Each side of a roller door needs an upright channel in which the curtain's ends run. It is seen from the street.

Measured from the inner face of the post that it is fixed to:

- The curtain is 18.9 mm thick and its ends come to 17.5 mm from the post. They may drift sideways a few millimetres and grow 1.7 mm in the sun.
- Wind of 300 Pa draws the ends 11 mm away from the post and loads the channel with 630 N a metre, in either direction.
- It may stand out 85 mm at most.
- The post has M6 threads on one upright line, at 120 mm above the floor and every 420 mm up to 2,220 mm.
- Height available: 2,345 mm.
- Bought pile brushes with a 5 mm wide backing must bear on both faces of the curtain, and be replaceable.
- Outdoors; 8,000 a year.

One section has to hold the curtain, two brushes and the screws, so it is extruded in 6063 aluminium, sawn to 2,343 mm and powder-coated. It measures 75 x 34 mm with 2.5 mm walls.

The running channel is 64 mm deep and leaves the curtain's ends 6.5 mm of play. Behind it, a web closes off a chamber 6 mm deep. The screws clamp the back wall through 7 mm holes, and their heads pass through 13 mm holes in the web. They then lie below the running surface, where the curtain can't catch them.

The mouth is 25 mm wide, about 3 mm clear of each face of the curtain. Its thick lips hold grooves for the brush backings, open at the ends so that the brushes slide in.

Wind bends each side wall from the web: 0.63 N/mm at about 58 mm gives 35 MPa. Two shallow grooves line each broad face.

The model, in CadQuery:

```python
"""Guide."""

import cadquery as cq

HEIGHT = 2345
GUIDE_W, GUIDE_D, GUIDE_WALL, GUIDE_H = 75, 34, 2.5, HEIGHT - 2
CHAMBER, MOUTH, BRUSH_AT = 6, 25, 5.5  # chamber for the screws' heads, gap between the lips, brush from the mouth
CHANNEL = GUIDE_W - CHAMBER - 2 * GUIDE_WALL
GUIDE_LINES = (16, 30)  # grooves in the face, from the mouth
GUIDE_SCREWS, FIXING_D, ACCESS_D = [120 + 420 * k for k in range(6)], 7, 13


def rounded_bar(points, width, depth, radius):
    """Full-height bars with rounded corners, centred on the points."""
    return (
        cq.Workplane("XY")
        .pushPoints(points)
        .rect(width, depth)
        .extrude(GUIDE_H)
        .edges("|Z")
        .fillet(radius)
    )


def guide_profile():
    """The mouth lies at x = 0, the back toward +x."""
    inside = GUIDE_D - 2 * GUIDE_WALL
    chamber = rounded_bar([(CHANNEL + GUIDE_WALL + CHAMBER / 2, 0)], CHAMBER, inside, 1)
    channel = rounded_bar([(CHANNEL / 2 + BRUSH_AT, 0)], CHANNEL - 2 * BRUSH_AT, inside, 1)
    mouth = cq.Workplane("XY").center(CHANNEL / 4, 0).rect(CHANNEL / 2, MOUTH).extrude(GUIDE_H)
    profile = (
        rounded_bar([(GUIDE_W / 2, 0)], GUIDE_W, GUIDE_D, 1.5)
        .cut(chamber)
        .cut(channel)
        .cut(mouth)
        .edges("|Z")
        .filter(lambda e: abs(abs(e.Center().y) - MOUTH / 2) < 0.01)
        .fillet(0.8)
    )

    # grooves for the brushes
    neck = cq.Workplane("XY").center(BRUSH_AT, 0).rect(3.2, MOUTH + 3).extrude(GUIDE_H)
    slots = rounded_bar([(BRUSH_AT, side * (MOUTH + 3.8) / 2) for side in (-1, 1)], 5.2, 1.2, 0.4)

    lines = (
        cq.Workplane("XY")
        .pushPoints([(x, side * (GUIDE_D / 2 + 1.5)) for x in GUIDE_LINES for side in (-1, 1)])
        .circle(2)
        .extrude(GUIDE_H)
    )
    return profile.cut(neck).cut(slots).cut(lines)


screws = cq.Workplane("YZ", origin=(CHANNEL, 0, 0)).pushPoints([(0, z) for z in GUIDE_SCREWS])
fixings = screws.circle(FIXING_D / 2).extrude(GUIDE_W - CHANNEL, combine=False)
accesses = screws.circle(ACCESS_D / 2).extrude(GUIDE_WALL, combine=False)

result = guide_profile().cut(fixings).cut(accesses)
```
